A slide-in drone battery is held by this catch, which one finger pushes down 2 mm to free the pack and which must click home by itself when the pack goes in. It slides up and down in a 6.2 mm gap behind the pack's 1.6 mm end plate, under a half-round finger hole 18 mm wide and 8.4 mm high, from whose flat lower edge heights count. Two springs, 3.8 mm across and 13.4 mm either side of the middle, push up at height -0.8 with about 1.2 N each. Ledges in the pack at height 2.2, from 10.6 mm either side of the middle outward, stop its rise. The aircraft's shell has its lower edge at height 12.2 and its inner face 2.6 mm in from the end plate's inner face, and the pack's roof has a slot 8.5 mm wide there. The pull is 5 N in a hard landing; 15,000 a year.

It slides, snaps and is never greased, so it is moulded in acetal, which runs well on the polycarbonate-type plastics of such packs.

The body is 5.9 mm thick, 0.15 mm free on each face. Two wings reach over the springs. In the middle a hook 8 mm wide rises to height 13.6, about 1.4 mm above the shell's lower edge, so the 2 mm stroke frees it with 0.6 mm to spare. Its leading side slopes at about 42°, and pushing the pack in presses the latch down. At 8 x 3 mm the hook has ample section for 5 N.

The finger meets a lip 14 mm wide and 1 mm thick, 2.1 mm above the hole's lower edge, so the full stroke fits inside the hole. Above the lip a pocket makes room for the fingertip. The thick part under it is cored from behind against sink marks.

CAD program (FreeCAD, mm):

```python
"""Latch, in the aircraft's coordinates: the finger hole's lower edge is at z = 100.8, and the pack goes in toward -y.

The pack's cap ends in the end plate, whose inner face is at y = 87.2; a cover at y = 81 closes the gap behind it.
"""

import math
import FreeCAD as App
import Part
from FreeCAD import Vector

WALL = 1.4
DRAFT = 1
ROOT_R = WALL / 4
PACK_FACE = 88.8
CAP_PLATE = 1.6
GRIP_W, GRIP_Z, GRIP_H = 18, 100.8, 8.4
LIP_W, LIP_T, LIP_PROUD = 14, 1, 0.2  # the latch's finger lip stands its whole travel above the sill
LATCH_TRAVEL, HOOK_W, HOOK_Y, HOOK_TOP, WING_Z = 2, 8, 84.2, 114.4, (100, 103)
LATCH_Y, LATCH_PLAY = 81, 0.15  # the face of the cover that guides the latch
LATCH_SPRING_X = 13.4


def tan(degrees):
    return math.tan(math.radians(degrees))


def rect(x0, x1, z0, z1):
    return [(x0, z0), (x1, z0), (x1, z1), (x0, z1)]


def outline(points, y, inset=0, r=0):
    """A closed wire at y through corners (x, z), anticlockwise in x and z, moved in by inset; r rounds convex corners."""
    flat, marks = [Vector(x, y, z) for x, z in points], []
    for i, p in enumerate(flat):
        a = (p - flat[i - 1]).normalize()
        b = (flat[(i + 1) % len(flat)] - p).normalize()
        turn = math.atan2(a.x * b.z - a.z * b.x, a.dot(b))
        inward = Vector(-a.z - b.z, 0, a.x + b.x).normalize()
        p = p + inward * (inset / math.cos(turn / 2))
        if r and turn > 0:
            radius = r - inset
            run = radius * math.tan(turn / 2)
            marks.append((p - a * run, p + inward * (radius / math.cos(turn / 2) - radius), p + b * run))
        else:
            marks.append((p,))
    edges = []
    for mark, following in zip(marks, marks[1:] + marks[:1]):
        if len(mark) > 1:
            edges.append(Part.Arc(*mark).toShape())
        edges.append(Part.LineSegment(mark[-1], following[0]).toShape())
    return Part.Wire(edges)


def stack(points, levels, r=0):
    """The outline lofted straight through levels (y, inset)."""
    return Part.makeLoft([outline(points, y, inset, r) for y, inset in levels], True, True)


def drafted(points, y0, y1, r=0):
    """The outline at y0, narrowing toward y1."""
    return stack(points, [(y0, 0), (y1, abs(y1 - y0) * tan(DRAFT))], r)


def grip_shape(y0, y1, inset, draft):
    """The half-round finger hole, narrowing from y0 to y1."""
    def wire(y, less):
        a, low, top = GRIP_W / 2 - less, GRIP_Z + less, GRIP_Z + GRIP_H - less
        left, right = Vector(-a, y, low), Vector(a, y, low)
        return Part.Wire([Part.LineSegment(left, right).toShape(), Part.Arc(right, Vector(0, y, top), left).toShape()])

    return Part.makeLoft([wire(y0, inset), wire(y1, inset + abs(y1 - y0) * tan(draft))], True, True)


def latch_pocket(y0, y1, inset):
    """The finger's room above the lip."""
    floor = GRIP_Z + LATCH_TRAVEL + 0.1 + LIP_T + inset - 0.2
    return grip_shape(y0, y1, inset, 3).common(drafted(rect(-20, 20, floor, floor + 40), y0, y1))


front, back, half = LATCH_Y + LATCH_PLAY, PACK_FACE - CAP_PLATE - LATCH_PLAY, GRIP_W / 2 + 1.1
tip, top, lip = LATCH_SPRING_X + 1.9, GRIP_Z + GRIP_H + 0.8, GRIP_Z + LATCH_TRAVEL + 0.1
body = [(-tip, WING_Z[0]), (tip, WING_Z[0]), (tip, WING_Z[1] - 0.05), (half, WING_Z[1] - 0.05), (half - 1.2, top - 4), (HOOK_W / 2 + 0.6, top)]
body += [(-x, z) for x, z in body[:1:-1]]
latch = stack(body, [(back, ROOT_R), (back - ROOT_R, 0), (front, 0.06)])  # the bevel clears the cap's rounded corners

# the hook and its lead-in
profile = [(front, top - 1), (HOOK_Y, top - 1), (HOOK_Y, HOOK_TOP), (HOOK_Y - 0.6, HOOK_TOP), (front, HOOK_TOP - 2.2)]
corners = [Vector(-HOOK_W / 2, y, z) for y, z in profile]
hook = Part.Face(Part.makePolygon(corners + corners[:1])).extrude(Vector(HOOK_W, 0, 0))
latch = latch.fuse(hook).removeSplitter()

finger_lip = drafted(rect(-LIP_W / 2, LIP_W / 2, lip, lip + LIP_T), back, PACK_FACE + LIP_PROUD, 0.4)
latch = latch.fuse(finger_lip).removeSplitter()
latch = latch.cut(latch_pocket(back, front + 2, 0.2))
core = drafted(rect(-LIP_W / 2, LIP_W / 2, WING_Z[0] + 1.2, lip - 0.2), front, back - 1.5, 0.5)
latch = latch.cut(core).removeSplitter()  # cored from behind

result = latch
Part.show(result)
```
